Two arms of a small flying robot stand at right angles and are joined only near its centre. We want a tie between them further out, on the underside, so that the beating wings cannot swing the arms in plan.

Measure from the robot's centre. The tie is glued to the lower edges of the two side plates that face each other. Each plate is 0.16 mm thick, and its mid-plane lies 1.37 mm from its arm's centre line. Fix the tie at 11.2 mm out along each arm. The two points are then 13.9 mm apart, and both edges rise outward by 0.17 mm a millimetre there. The floor is 3.7 mm below.

Each wing, mostly by its inertia, shakes its arm in plan with an estimated moment of up to 0.8 N·mm about the robot's centre, at 330 Hz. The robot weighs 0.75 g, so the tie should weigh next to nothing. One per robot, 20 a year.

The moment amounts to 0.8 / 11.2 = 0.07 N across an arm, or about 0.1 N along a tie at 45°. A slender flat bar is enough. I laser-cut it from cross-ply carbon, 0.16 mm thick and 0.35 mm wide.

Buckling is the case to check. With 100 GPa, π² × 100,000 × (0.35 × 0.16³ / 12) / 13.9² = 0.6 N, about six times the load.

A bar that crossed a 0.16 mm edge at 45° would have hardly any glue area. So each end has a foot 1.6 mm long, turned 45° to lie along its plate's edge, with round ends. The foot is wider than the edge and leaves about 0.1 mm on each side for a fillet of glue.

Both edges slope alike, so one tilted plane touches both. The brace stays flat and needs no bend.

The part in CadQuery (millimetres):

```python
"""Lower brace, drawn flat about its own middle: X runs along the bar, and +Y points toward the robot's centre."""

import math
import cadquery as cq

PLATE = 0.16  # carbon sheet of the frames
MODULES = 4
SPACING = 360 / MODULES
DIAGONAL = SPACING / 2
FRAME_WIDTH = 2.9
BAR_WIDTH = 0.35  # of the braces
BRACE_X, BRACE_FOOT = 11.2, 1.6  # where a brace lies on the side plates, and over what length
BRACE_SPAN = math.sqrt(2) * (BRACE_X - (FRAME_WIDTH - PLATE) / 2)


brace = cq.Workplane("XY").box(BRACE_SPAN, BAR_WIDTH, PLATE)
for s in (1, -1):
    foot = (
        cq.Workplane("XY")
        .pushPoints([(s * BRACE_SPAN / 2, 0)])
        .slot2D(BRACE_FOOT, BAR_WIDTH, -s * DIAGONAL)
        .extrude(PLATE / 2, both=True)
    )
    brace = brace.union(foot)

result = brace
```
